The base of our robot arm is two plates, 20 mm apart, and its front end is open. Please close it with a block that also stops the two front legs when they are swung fully forward.

Take the arm's upright axis as datum, x forward. The plates end in an arc of 88.4 mm radius that reaches x 84. The legs pivot at x 62, y ±42; each hub has an 8 mm radius, so keep within y ±34. A central housing ends at x 22. The lower plate has holes for two M3 screws from below, at x 68, y ±22; the upper plate has none.

If someone pushes a foot with 20 N, 106 mm from its pivot, the leg presses on the block's corner with about 136 N. Dry rooms. We build 50 arms a year, one block in each.

The job is to fill a gap and take a sideways push of 136 N at a corner. Printed PETG does that, and the curved outline costs nothing extra.

The block runs from x 56 to 83 and follows the plates' arc 1 mm inside their edge. Its sides stand at y ±32.5, which leaves 1.5 mm to the turning leg hubs. The corners where side and arc meet, at x 77, are what the legs come to rest on.

It is 20 mm high, the full gap. A pocket of 20 x 32 mm, open above, takes out plastic that carries nothing and leaves a 1.6 mm floor; printed floor down, it needs no support. The pocket ends at y ±16, so the two heat-set M3 inserts at y ±22 sit in solid material, right beside the loaded corners.

The part in FreeCAD (millimetres):

```python
"""Front spacer."""

import math
import FreeCAD as App
import Part
from FreeCAD import Vector

INSERT_D, INSERT_HOLE = 4, 5.5  # M3 heat-set insert, and the depth of its hole
PLATE_T, PLATE_GAP = 4, 20
PLATE_X, PLATE_L, PLATE_W, PLATE_ARCH = -53, 243, 100, 15.5  # middle, straight side, width, rise of the arched ends
BOTTOM_Z = 10  # on dome nuts
GAP_Z0 = BOTTOM_Z + PLATE_T
SPACER_HALF = 32.5
SPACER_INSET = 1
SPACER_FLOOR = 1.6
FRONT_SPACER_X = 56

ARCH_R = (PLATE_W ** 2 / 4 + PLATE_ARCH ** 2) / (2 * PLATE_ARCH)
ARCH_X = PLATE_L / 2 + PLATE_ARCH - ARCH_R  # centres of the arched ends, from the plates' middle

r = ARCH_R - SPACER_INSET
reach = ARCH_X + math.sqrt(r * r - SPACER_HALF ** 2)
near_right = Vector(FRONT_SPACER_X, -SPACER_HALF, GAP_Z0)
far_right = Vector(PLATE_X + reach, -SPACER_HALF, GAP_Z0)
tip = Vector(PLATE_X + ARCH_X + r, 0, GAP_Z0)
far_left = Vector(PLATE_X + reach, SPACER_HALF, GAP_Z0)
near_left = Vector(FRONT_SPACER_X, SPACER_HALF, GAP_Z0)
outline = Part.Wire([
    Part.LineSegment(near_right, far_right).toShape(),
    Part.Arc(far_right, tip, far_left).toShape(),
    Part.LineSegment(far_left, near_left).toShape(),
    Part.LineSegment(near_left, near_right).toShape(),
])
spacer = Part.Face(outline).extrude(Vector(0, 0, PLATE_GAP))

pocket = Part.makeBox(20, 32, PLATE_GAP, Vector(FRONT_SPACER_X + 3, -16, GAP_Z0 + SPACER_FLOOR))
pocket = pocket.makeFillet(4, [e for e in pocket.Edges if e.BoundBox.ZLength > 1])
spacer = spacer.cut(pocket)

for x, y in [(68, -22), (68, 22)]:
    spacer = spacer.cut(Part.makeCylinder(INSERT_D / 2, INSERT_HOLE, Vector(x, y, GAP_Z0)))

result = spacer
Part.show(result)
```
